The near leg of a welding robot's forearm is an open tray with a toothed belt in it. I need its cover, 400 a year.

Datum: the wrist's bend axis and the leg's milled rim; forward and up are positive. The rim is 7 mm wide. It follows a 56 mm radius round the axis, then runs back to −397 mm, where it spreads from −90 to about +80 mm in height. The pulleys stand 14.2 mm above the rim plane, one on the axis and one at (−264, 51), each within an 18 mm radius.

M4 threads are at (−387, −20), (−368, 62), (−203, 71), (−61, 55), (−113, −7) and (−293, −14). The cover meets spatter and the odd knock against a fixture, and must keep dust off the belt. It comes off for belt changes.

Knocks and hot spatter rule out thin plastic, and the curved outline would be awkward in folded sheet. A356, sand cast as a shallow dish with its rim down, follows the leg in one piece.

The cover stands 22 mm off the leg with a 4 mm roof, so its inside is 18 mm high and clears the pulleys by 3.8 mm. The edge rises almost straight for 5 mm and then curves in to the flat top. That gives draft, and leaves no sharp corner to catch a clamp.

Each of the six screws has a boss inside, which takes its clamping force straight to the leg. The heads sit in 8 mm pockets, 10 mm above the rim. Only the rim is faced, to seal on liquid gasket, and the six bosses are counterbored and drilled.

The model, in CadQuery:

```python
"""Near belt cover. x runs forward and z up; the wrist's bend axis is at x = 673, z = 0. The leg's rim lies at y = -68, and the cover stands out from it toward -y."""

import math
import cadquery as cq

FOREARM_LENGTH = 673
CLEAR = {3: 3.4, 4: 4.5, 5: 5.5, 6: 6.6, 8: 9, 10: 11}
SECTIONS = 13  # along a curved flank


def polar(r, angle, centre=(0, 0)):
    return centre[0] + r * math.cos(math.radians(angle)), centre[1] + r * math.sin(math.radians(angle))


def inset(points, by):
    """The points of a closed outline, moved inward by one distance or by one each."""
    count = len(points)
    sense = math.copysign(1, sum(points[k - 1][0] * p[1] - p[0] * points[k - 1][1] for k, p in enumerate(points)))
    out = []
    for k, p in enumerate(points):
        here = cq.Vector(*p)
        way = ((here - cq.Vector(*points[k - 1])).normalized() + (cq.Vector(*points[(k + 1) % count]) - here).normalized()).normalized()
        step = sense * (by[k] if isinstance(by, list) else by)
        out.append((p[0] - way.y * step, p[1] + way.x * step))
    return out


def lofted(*runs):
    """One solid from runs of closed spline sections. A run of two is ruled; a longer run is a smooth curve through its sections."""
    guide = [cq.Vector(*p) for p in runs[0][-1]]
    count = len(guide)
    steps = [(guide[(k + 1) % count] - guide[k]).Length for k in range(count)]

    def outline(section):
        points = [cq.Vector(*p) for p in section]
        chords = [(points[(k + 1) % count] - points[k]) * (1 / steps[k]) for k in range(count)]
        ways = list(chords)
        for _ in range(20):
            for k in range(count):
                pull = (chords[k - 1] * 3 - ways[k - 1]) * steps[k] + (chords[k] * 3 - ways[(k + 1) % count]) * steps[k - 1]
                ways[k] = pull * (1 / (2 * (steps[k - 1] + steps[k])))
        edges = []
        for k in range(count):
            n = (k + 1) % count
            edges.append(cq.Edge.makeBezier([points[k], points[k] + ways[k] * (steps[k] / 3), points[n] - ways[n] * (steps[k] / 3), points[n]]))
        return cq.Wire.assembleEdges(edges)

    parts = [cq.Workplane(obj=cq.Solid.makeLoft([outline(section) for section in run], len(run) == 2)) for run in runs]
    body = parts[0]
    for part in parts[1:]:
        body = body.union(part, clean=False, tol=1e-4)
    return body


def flank(rim, crown, y0, y1, sweep=65):
    """A run from a rim at y0 that bends in to a crown at y1, through an arc of so many degrees."""
    a, b = math.radians(5), math.radians(sweep)
    pull, wide, high = 4 / 3 * math.tan((b - a) / 4), math.cos(a) - math.cos(b), math.sin(b) - math.sin(a)
    steer = [(0, 0), (pull * math.sin(a) / wide, pull * math.cos(a) / high), (1 - pull * math.sin(b) / wide, 1 - pull * math.cos(b) / high), (1, 1)]
    run = []
    for k in range(SECTIONS):
        t = k / (SECTIONS - 1)
        weights = ((1 - t) ** 3, 3 * t * (1 - t) ** 2, 3 * t**2 * (1 - t), t**3)
        lean, rise = (sum(w * s[i] for w, s in zip(weights, steer)) for i in (0, 1))
        run.append([(p[0] + (q[0] - p[0]) * lean, y0 + (y1 - y0) * rise, p[1] + (q[1] - p[1]) * lean) for p, q in zip(rim, crown)])
    return run


def at_y(points, y):
    return [(p[0], y, p[1]) for p in points]


LEG_OUT = 68
LEG_R = 56
BEND_AT = (FOREARM_LENGTH, 0)
FOREARM_BACK = [(276, -6), (281, 38), (298, 68), (330, 80), (380, 83), (435, 82), (535, 75), (625, 63), *[polar(LEG_R, a, BEND_AT) for a in (85, 50, 15, -20, -55, -90, -125)], (616, -25), (575, -18), (515, -17)]
NEAR_RIM = FOREARM_BACK + [(420, -18), (374, -28), (348, -55), (334, -82), (311, -90), (286, -73), (277, -42)]
COVER_FACE, COVER_WALL, COVER_PARTING = 90, 4, LEG_OUT - 2
COVER_INSET = [12, 12, 12, 12, 13, 15, 19, 20, 19, 21, 23, 25, 27, 28, 24, 13, 10, 10, 11, 12, 12, 14, 15, 12, 12]
COVER_SPOTS = [(286, -20), (305, 62), (470, 71), (612, 55), (560, -7), (380, -14)]
COVER_SCREW_Y, COVER_BOSS_R = 78, 6.5


def cover_body():
    shoulder, waist = inset(NEAR_RIM, 0.3), -(LEG_OUT + 5)
    return lofted(
        [at_y(NEAR_RIM, -COVER_PARTING), at_y(shoulder, waist)],
        flank(shoulder, inset(NEAR_RIM, COVER_INSET), waist, -COVER_FACE, 70),
    )


def cover_core():
    """The room under a belt cover, which leaves a boss for each screw."""
    room = lofted(flank(inset(NEAR_RIM, COVER_WALL + 0.5), inset(NEAR_RIM, [v - 0.5 for v in COVER_INSET]), -(COVER_PARTING - 1), -(COVER_FACE - COVER_WALL), 80))
    boss = cq.Solid.makeCone(COVER_BOSS_R, COVER_BOSS_R + 1, 24)
    bosses = (
        cq.Workplane("XZ", origin=(0, -COVER_PARTING, 0))
        .pushPoints(COVER_SPOTS)
        .eachpoint(lambda place: boss.moved(place), useLocalCoordinates=True)
    )
    return room.cut(bosses, clean=False)


screw_face = cq.Workplane("XZ", origin=(0, -COVER_SCREW_Y, 0))
screw_pockets = screw_face.pushPoints(COVER_SPOTS).circle(8 / 2).extrude(12)
screw_holes = screw_face.pushPoints(COVER_SPOTS).circle(CLEAR[4] / 2).extrude(-13)
rim = cq.Workplane("XZ", origin=(0, -LEG_OUT, 0)).center(505, -4).rect(490, 200).extrude(-8)

cover = (
    cover_body()
    .cut(cover_core(), clean=False)
    .cut(screw_pockets, clean=False)
    .cut(screw_holes, clean=False)
    .cut(rim, clean=False)
)

result = cover
```
